On a four-pole rotor a copper coil must be insulated from one flank of its steel pole. Seen along the shaft and measured from its axis, the flank is 40 mm from the pole's middle and runs from the hub's flat face, at 46 mm, to the underside of the shoe, at 97 mm; the shoe ends 70 mm from the middle and the hub's face at 46 mm, where the next pole's insulation begins. Stack and end plates are 286.1 mm long. The coil presses on the shoe with roughly 0.6 MPa at 1,800 rpm and may reach 180 °C; at least 3 mm of surface must part copper from steel at the shoe's tip and at both ends. Yearly need: 3,200.

Heat and pressure together rule out most films, so I use 0.5 mm aramid paper, which stays tough at 180 °C and soaks up winding varnish. A steel-rule die blanks it flat, and hot creases give it three faces.

The long face covers the flank. The upper one lies under the shoe, where the coil pushes hardest, and runs on to 74 mm. The toe at the bottom covers the hub's face to 45.5 mm and stops half a millimetre before the corner, so it can't ride up on the next pole's liner.

The piece is 294.1 mm long. That leaves a 4 mm cuff beyond each end plate, as at the shoe's tip: 1 mm more than the surface distance asked, for a liner that slips a little during winding. Its section is the same all along, so turned end for end it fits the pole's other flank.

The model, in OpenSCAD:

```openscad
// Pole liner.

$fn = 96;

CORE_X = [295, 575];
LINER_CUFF = 4;
POLE_W = 80;
POLE_ROOT = 46;
SHOE_W = 140;
SHOE_SEAT = 97;
POLE_LINER_T = 0.5;
DAMPER_T = 3.04;

POLE_L = CORE_X[1] - CORE_X[0] + 2 * DAMPER_T;

flank = POLE_W / 2;
bend_r = POLE_LINER_T;              // inside radius of the folds
bend_out = bend_r + POLE_LINER_T;   // outside radius of the folds

// Points of an arc about c, from angle a to angle b.
function arc(c, r, a, b, n = $fn / 4) =
    [for (i = [0:n]) c + r * [cos(a + (b - a) * i / n), sin(a + (b - a) * i / n)]];

// Section of the folded sheet, in y and z.
module liner_profile() {
    top = [flank + bend_out, SHOE_SEAT - bend_out];
    root = [flank + bend_out, POLE_ROOT + bend_out];
    polygon(concat(
        [[SHOE_W / 2 + LINER_CUFF, SHOE_SEAT]],
        arc(top, bend_out, 90, 180),
        arc(root, bend_out, 180, 270),
        [[POLE_ROOT - 0.5, POLE_ROOT],
         [POLE_ROOT - 0.5, POLE_ROOT + POLE_LINER_T]],
        arc(root, bend_r, 270, 180),
        arc(top, bend_r, 180, 90),
        [[SHOE_W / 2 + LINER_CUFF, SHOE_SEAT - POLE_LINER_T]]
    ));
}

rotate([90, 0, 90])
    linear_extrude(height = POLE_L + 2 * LINER_CUFF, center = true)
        liner_profile();
```
